Each stern thruster of a small underwater ROV hangs from a deck by this part, which also guides water through its propeller; 80 a year, sea water. Along the thruster's axis from its cable end, the smooth body is 52 mm across up to 141 mm, and the propeller sweeps 138.4 mm from 166 to 188 mm. The deck's underside is 84.5 mm from the axis, with 4.8 mm tapping screws reaching 17 mm below it at 82 and 110 mm, the thrust is 55 N, and the body must come out for service.

Duct, clamp and hanger are one piece here, so no joint can let the duct drift into the propeller. That shape would need a costly mould, while PA12 powder printing builds it directly.

A sleeve 48 mm long with a 2 mm slit grips the body. Two M4 screws through its lugs draw it shut. Once the unit is off the deck, with these loosened and the propeller off, the body slides out of the sleeve toward its cable end. Three struts, only 4 mm thick across the flow, carry the duct.

The duct runs from 119 to 199 mm with rounded lips. Its bore is 142 mm, 1.8 mm outside the blades, and its outside is 156 mm, which leaves 6.5 mm to the deck.

The hanger is a 16 mm web that widens to 34 mm at the deck. Thrust ahead tries to tip it, and the worse screw pulls with 55 x 84.5 x 36 / (36² + 8²) = 123 N. Both pilots are 3.6 mm wide and 20 mm deep.

The model, in CadQuery:

```python
"""Stern shroud. z runs along the thruster's axis from its cable end; the deck lies toward -x."""

import cadquery as cq

CLEAR = {2: 2.4, 3: 3.4, 4: 4.5, 5: 5.5, 6: 6.6}
PILOT_D = 3.6
PILOT_L = 20
DECK_Z = 264.5
STERN_AT = (-33, 97, 180)
BODY_R = 26
DUCT_R, DUCT_BORE, DUCT_L, DUCT_SEAM, STERN_LIP = 78, 71, 60, 25, 20  # the duct's mouth lies STERN_LIP from STERN_DUCT_Z, toward the cable end
CLAMP_L, CLAMP_R, CLAMP_SCREWS, LUG_X, LUG_HALF, STRUT_T, SLEEVE_SLIT = 48, 31, (11, 33), 36.5, 7, 4, 2
STERN_CLAMP_Z = 72
STERN_DUCT_Z = 139
HANGER_SCREWS = (82, 110)


def shroud(clamp, duct, lip, foot):
    """A duct on three struts from a slit sleeve; the first strut lies at the angle foot, the slit toward +x."""
    top, mouth, seam, end = clamp + CLAMP_L, duct - lip, duct + DUCT_SEAM, duct + DUCT_L

    duct_section = (
        cq.Sketch()
        .polygon([
            (DUCT_R, mouth), (DUCT_R, seam - 0.5), (DUCT_R - 0.5, seam), (DUCT_R, seam + 0.5), (DUCT_R, end), (DUCT_R - 3, end),
            (DUCT_BORE, end - 12), (DUCT_BORE, mouth + 10), (DUCT_BORE + 2.5, mouth), (DUCT_R, mouth),
        ])
        .vertices(cq.selectors.NearestToPointSelector((DUCT_BORE, end - 12, 0))).fillet(20).reset()
        .vertices(cq.selectors.NearestToPointSelector((DUCT_BORE, mouth + 10, 0))).fillet(15).reset()
        .vertices("<Y").fillet(2).reset()
        .vertices(">Y").fillet(1).reset()
    )
    ring = cq.Workplane("XZ").placeSketch(duct_section).revolve(360, (0, 0, 0), (0, 1, 0))

    part = (
        cq.Workplane("XZ")
        .polyline([(CLAMP_R, clamp), (CLAMP_R, top - 2), (CLAMP_R - 2, top), (BODY_R, top), (BODY_R, clamp + 1), (BODY_R + 0.8, clamp)])
        .close()
        .revolve(360, (0, 0, 0), (0, 1, 0))
    )

    strut = (
        cq.Workplane("XZ")
        .polyline([(28, top - 14), (33, top - 14), (76, mouth + 1), (76, mouth + 14), (68, mouth + 14), (28, top - 1)])
        .close()
        .extrude(STRUT_T / 2, both=True)
    )
    for angle in (foot, foot + 120, foot + 240):
        part = part.union(strut.rotate((0, 0, 0), (0, 0, 1), angle))
    part = part.union(ring)

    lug = cq.Workplane(origin=(LUG_X - 2, 0, clamp + 2)).box(14, 2 * LUG_HALF, CLAMP_L - 8, centered=(True, True, False))
    slit = cq.Workplane(origin=(LUG_X - 3, 0, clamp)).box(20, SLEEVE_SLIT, CLAMP_L, centered=(True, True, False))
    screws = (
        cq.Workplane("XZ")
        .pushPoints([(LUG_X, clamp + z) for z in CLAMP_SCREWS])
        .circle(CLEAR[4] / 2)
        .extrude(LUG_HALF, both=True)
    )
    return part.union(lug).cut(slit).cut(screws)


drop = DECK_Z - STERN_AT[2]

# the hanger
hanger = (
    cq.Workplane("XY", origin=(0, 0, STERN_CLAMP_Z + 2))
    .polyline([
        (-28, 8), (10 - drop, 8), (4 - drop, 17), (-drop, 17),
        (-drop, -17), (4 - drop, -17), (10 - drop, -8), (-28, -8),
    ])
    .close()
    .extrude(CLAMP_L - 5)
)
pilots = (
    cq.Workplane("YZ", origin=(-drop, 0, 0))
    .pushPoints([(0, z) for z in HANGER_SCREWS])
    .circle(PILOT_D / 2)
    .extrude(PILOT_L)
)

result = shroud(STERN_CLAMP_Z, STERN_DUCT_Z, STERN_LIP, 180).union(hanger).cut(pilots)
```
